A 600 × 400 mm tote, set down on a robot's deck up to 10 mm off its place, has to be led into position and held there with 2 mm of play; this piece does so at the front left corner, as seen by someone who faces the robot's front, and, turned round, at the rear right. From the deck's centre and surface, an 8 mm high metal bar lies 308 to 324 mm forward, with a return 209 to 221 to the left that ends 250 forward, and takes M4 screws from below at 30 and 190 left, 316 forward, and at 215 left, 260 forward; a light barrier, 14 × 10 × 7, stands in the middle, 310 forward, where the bar is cut back to 316, and looks inward, and a cover's lip under the front edge rises 3.5 within 167 of the centre. Braking brings 90 N; keep within 43 mm of height and clear of the middle 400 mm of the sides; 200 a year.

The piece is a hollow cap over the metal bar: the bar takes the tote's push, the cap gives the shape. It is moulded in PC-ABS with 2.5 mm walls, 1° of draft and the parting at its foot, so the mould needs no slides.

Up to 5 mm above the deck, the inner faces stand 2 mm off the tote. Above that they slope back by 10 mm over the remaining 15, and this slope leads the tote in. The total height is 20 mm, and the return ends 240 mm from the deck's centre.

Four thin ribs and three bosses stand on the bar, so a tote that lands on the rail does not press the roof in. The bosses take heat-set M4 inserts, for screws that may be undone often. Notches at the foot clear the bar, the light barrier and, by 1 mm, the cover's lip.

CAD program (CadQuery, mm):

```python
"""Left rail half, in its place on the robot: the deck's centre is x = y = 0 and its surface z = 162; forward is -y, and left, seen from the front, is -x."""

import math
import cadquery as cq


def tan(degrees):
    return math.tan(math.radians(degrees))


INSERT_HOLE = 5
HALF_L = 330  # half the length over fascias and rails
RAIL_WALL = 2.5
DRAFT = 1
RIB_DRAFT = 0.6
RAIL_R = RAIL_WALL / 2
ROOT_R = 0.7
DECK_Z = 162
TONGUE_X = 128
TOTE_X, TOTE_Y = 202, 302  # 600 x 400 Euro tote, 2 clear each side
RAIL_X, RAIL_TOP, RAIL_RETURN, RAIL_CLIP, RAIL_LEAD, RAIL_KNEE = 225, 182, 90, 6, 10, 167
RAIL_NOTCH_X, RAIL_NOTCH_Z, RAIL_SEAM = 168, 166.5, 0.8
BAR_T = 8
BAR_Y0 = 308
BAR_Y1 = 324
BAR_X0 = 209
BAR_X1 = 221
BAR_Y = (BAR_Y0 + BAR_Y1) / 2
RAIL_SCREWS = ((30, BAR_Y), (190, BAR_Y), ((BAR_X0 + BAR_X1) / 2, 260))
RAIL_RIBS = (30, 83, 137, 190)
EYE, EYE_Y = (14, 10, 7), 310  # light barrier in the middle of each rail

RAIL_SLOPE = math.degrees(math.atan(RAIL_LEAD / (RAIL_TOP - RAIL_KNEE)))


def rail_knee(wall):
    return RAIL_KNEE - wall * tan(RAIL_SLOPE / 2)


def rail_plan(z, wall):
    """The front right rail half from above, or what lies `wall` inside it; over the knee its inner faces slope back and lead the tote in."""
    inset, lead = wall + (z - DECK_Z) * tan(DRAFT), max(0, z - rail_knee(wall)) * tan(RAIL_SLOPE)
    seam, face, side = RAIL_SEAM / 2 + inset, inset - HALF_L, RAIL_X - inset
    tip, x, y = RAIL_RETURN - HALF_L - inset, TOTE_X + lead + inset, -TOTE_Y - lead - inset
    clip = RAIL_CLIP - wall / 2
    points = [(seam, face), (side - clip, face), (side, face + clip), (side, tip - 2), (side - 2, tip),
              (x + 3, tip), (x, tip - 6), (x, y), (seam, y)]
    return cq.Wire.makePolygon([cq.Vector(u, v, z) for u, v in points], close=True)


def rail_body(wall=0.0):
    plans = [rail_plan(z, wall) for z in (DECK_Z, rail_knee(wall), RAIL_TOP - wall)]
    body = cq.Workplane(obj=cq.Solid.makeLoft(plans, True)).clean()
    if not wall:
        body = body.faces(">Z").edges().chamfer(0.8)
    return body


RAIL_NOTCHES = [
    (RAIL_NOTCH_X, -HALF_L - 1, -BAR_Y1, RAIL_NOTCH_Z),  # seam over the fascia
    (TONGUE_X + 10, -BAR_Y0, 1 - TOTE_Y, DECK_Z + 2), (5, -BAR_Y1 - 0.6, 0.6 - BAR_Y0, DECK_Z + BAR_T + 0.5),  # for the deck and the bar
    (EYE[0] / 2 + 0.7, -EYE_Y - EYE[1] / 2 - 1, 1 - TOTE_Y, DECK_Z + EYE[2] + 0.5)]  # for the light barrier


def rail_notch(x, y0, y1, z):
    return (
        cq.Workplane("XY", origin=(0, 0, DECK_Z))
        .moveTo((x - 2) / 2, (y0 + y1) / 2)
        .rect(x + 2, y1 - y0)
        .extrude(z - DECK_Z, taper=DRAFT)
    )


def make_right_rail_half():
    seat, high = DECK_Z + BAR_T, RAIL_TOP - DECK_Z - BAR_T - 1

    ribs = cq.Workplane()  # they stand on the rail bar
    spread = 2 * high * tan(RIB_DRAFT)
    for x in RAIL_RIBS:
        ribs = ribs.union(
            cq.Workplane("XY", origin=(x, -(HALF_L + TOTE_Y) / 2, seat))
            .rect(1.3, HALF_L - TOTE_Y)
            .workplane(offset=high)
            .rect(1.3 + spread, HALF_L - TOTE_Y + spread)
            .loft()
        )
    for x, y in RAIL_SCREWS:
        ribs = ribs.union(cq.Solid.makeCone(4.2, 4.2 + high * tan(DRAFT), high, cq.Vector(x, -y, seat)))
    ribs = ribs.intersect(rail_body(1))

    room = rail_body(RAIL_WALL).edges("not <Z").fillet(RAIL_R)
    old_edges = cq.Compound.makeCompound(room.edges().vals() + ribs.edges().vals())

    def is_root(edge):
        """Whether a rib or boss meets the wall of the room in this edge."""
        middle = cq.Vertex.makeVertex(*edge.positionAt(0.5).toTuple())
        return edge.Center().z > seat + 0.1 and old_edges.distance(middle) > 1e-3

    room = room.cut(ribs).edges().filter(is_root).fillet(ROOT_R)

    rail = rail_body().cut(room)
    for size in RAIL_NOTCHES:
        rail = rail.cut(rail_notch(*size))
    deep = RAIL_TOP - RAIL_WALL - seat
    for x, y in RAIL_SCREWS:  # seats of the heat-set inserts
        rail = rail.cut(
            cq.Solid.makeCone(INSERT_HOLE / 2, INSERT_HOLE / 2 - deep * tan(RIB_DRAFT), deep, cq.Vector(x, -y, seat))
        )
    return rail


result = make_right_rail_half().mirror("YZ")
```
